We need the upper plate of a two-blade propeller hub. Datum is the rotor's axis, at the top of the hub's block.

The block is 54 mm across. Four M6 bolts on a 38 mm circle, at 45° to the blades, clamp the plate to it; their heads are 10 mm across and 6 mm high. Each blade turns on a bush 14 mm across, 60 mm from the axis and level with the block, with an M8 bolt through it. A thrust washer of 26 mm lies round the bush and bears on the plate. The blades' round eyes, 50 mm across, swing 125° each way beneath.

At full speed a blade pulls outward with an estimated 9 kN, shared equally with the hub's lower plate. It spins in rain and grit. Keep it light and symmetrical. 1,200 a year.

Half of each blade's pull, 4.5 kN, ends in this plate, so the section at the pivot settles its thickness. I take 6061-T6 milled from flat bar.

Round each pivot the outline has an 18 mm radius, and the plate is 5.5 mm thick. The net section there is (36 - 8.2) x 5.5 = 153 mm², and 4,500 / 153 = 29 MPa. That is far below the alloy's yield and leaves room for fatigue. The same 18 mm also covers the 26 mm washer fully.

The middle widens to a 28 mm radius to cover the block. A low crown, 9.5 mm thick, runs 20 mm each way and falls to 5.5 mm at 40 mm. The bolt heads sit 4 mm deep in it, so they stand only 2 mm proud. A 22 mm hole goes through the middle. The shape is the same on both sides of the axis, which keeps it in balance.

The model, in FreeCAD:

```python
"""Hub cap."""

import math
import FreeCAD as App
import Part
from FreeCAD import Vector

CLEAR = {3: 3.4, 4: 4.5, 5: 5.5, 6: 6.6, 8: 9}
HUB_PIVOT = 60
HUB_BLOCK = 27
CAP_T = 5.5
SIDES = (1, -1)


def polar(r, angle):
    return Vector(r * math.cos(math.radians(angle)), r * math.sin(math.radians(angle)), 0)


def ring_of(r, count, first=0):
    return [polar(r, first + k * 360 / count) for k in range(count)]


def band(circles):
    """The outline of a band stretched round circles (x, y, r), given anticlockwise."""
    touches = []
    for (x0, y0, r0), (x1, y1, r1) in zip(circles, circles[1:] + circles[:1]):
        angle = math.degrees(math.atan2(y1 - y0, x1 - x0) - math.acos((r0 - r1) / math.hypot(x1 - x0, y1 - y0)))
        touches.append((angle, Vector(x0, y0, 0) + polar(r0, angle), Vector(x1, y1, 0) + polar(r1, angle)))
    edges = []
    for (a0, start, end), (a1, onward, _), (x, y, r) in zip(touches, touches[1:] + touches[:1], circles[1:] + circles[:1]):
        edges.append(Part.LineSegment(start, end).toShape())
        middle = Vector(x, y, 0) + polar(r, a0 + (a1 - a0) % 360 / 2)
        edges.append(Part.Arc(end, middle, onward).toShape())
    return Part.Face(Part.Wire(edges))


def drill(shape, points, top, d, depth):
    """Holes that go down from the height top."""
    return shape.cut([Part.makeCylinder(d / 2, depth, Vector(p.x, p.y, top - depth)) for p in points])


HUB_BOLTS = ring_of(19, 4, 45)
PIVOTS = [Vector(s * HUB_PIVOT, 0, 0) for s in SIDES]
CROWN, CROWN_TOP = (20, 40), CAP_T + 4  # where the cap's crown begins to fall toward the pivots, and where it ends


def hub_plan():
    return band([(HUB_PIVOT, 0, 18), (0, 0, HUB_BLOCK + 1), (-HUB_PIVOT, 0, 18), (0, 0, HUB_BLOCK + 1)])


cap = hub_plan().extrude(Vector(0, 0, CROWN_TOP))
for s in SIDES:
    corners = [(s * CROWN[0], CROWN_TOP), (s * CROWN[1], CAP_T), (s * 99, CAP_T), (s * 99, CROWN_TOP)]
    profile = Part.makePolygon([Vector(x, -50, z) for x, z in corners + corners[:1]])
    cap = cap.cut(Part.Face(profile).extrude(Vector(0, 100, 0)))
cap = drill(cap, HUB_BOLTS, CROWN_TOP, 11, CROWN_TOP - CAP_T)
cap = drill(cap, [Vector(0, 0, 0)], CROWN_TOP, 22, CROWN_TOP)
cap = drill(cap, HUB_BOLTS, CAP_T, CLEAR[6], CAP_T)
cap = drill(cap, PIVOTS, CAP_T, 8.2, CAP_T)

result = cap.removeSplitter()
Part.show(result)
```
